Two slender arms on a model satellite each end in a dish antenna. The full-size dish is about 0.4 m across and deeply curved, and the model is 1:4. It should be white and thin at the rim.

The arm is a 6 mm aluminium tube that comes in from behind, on the dish's axis. Its end may not show inside the dish. The joint should be at least 15 mm long, so that the dish sits straight.

Weight matters most: the dish hangs 1.1 m from a pivot that only friction holds, so keep it under 35 g. Staff will take hold of it to aim the arm, and it may be knocked lightly. It stays indoors. The model needs two, and we make one model a year.

Thirty-five grams for a bowl about 100 mm wide means a thin shell in a light material. I make it a hemisphere, 104 mm across with a 1.5 mm wall, in PA12. That is about 26 cm³ and 25 g, or 0.28 N m at the pivot. Spun aluminium of the same wall would weigh over twice as much.

Nylon is tough enough for handling. For two pieces, sintering from powder needs no tool and makes the socket in one with the bowl.

The socket is an 11 mm boss inside the bowl, with a 6.5 mm bore 18 mm deep from behind. The tube has 0.25 mm a side for adhesive. The boss is closed by 2.5 mm at its inner end, so it hides the tube and looks like the antenna's feed. White paint covers the grain.

The part in build123d (millimetres):

```python
"""Dish. A hollow hemisphere with its pole at the origin, open toward +Z."""

from build123d import *

PRINT_GAP = 0.5
PRINT_WALL = 2.5
BOOM_D = 6
DISH_D = 104
DISH_WALL = 1.5
DISH_BOSS_D = 11
DISH_BOSS_L = 18

r = DISH_D / 2
with BuildPart() as dish:
    with BuildSketch(Plane.XZ):
        with Locations((0, r)):
            Circle(r)
            Circle(r - DISH_WALL, mode=Mode.SUBTRACT)
        with Locations((0, DISH_WALL / 2)):
            Rectangle(DISH_BOSS_D / 2, DISH_BOSS_L + PRINT_WALL - DISH_WALL / 2, align=Align.MIN)
        Rectangle(r + 1, r, align=Align.MIN, mode=Mode.INTERSECT)
        Rectangle((BOOM_D + PRINT_GAP) / 2, DISH_BOSS_L, align=Align.MIN, mode=Mode.SUBTRACT)
    revolve(axis=Axis.Z)

result = dish.part
```
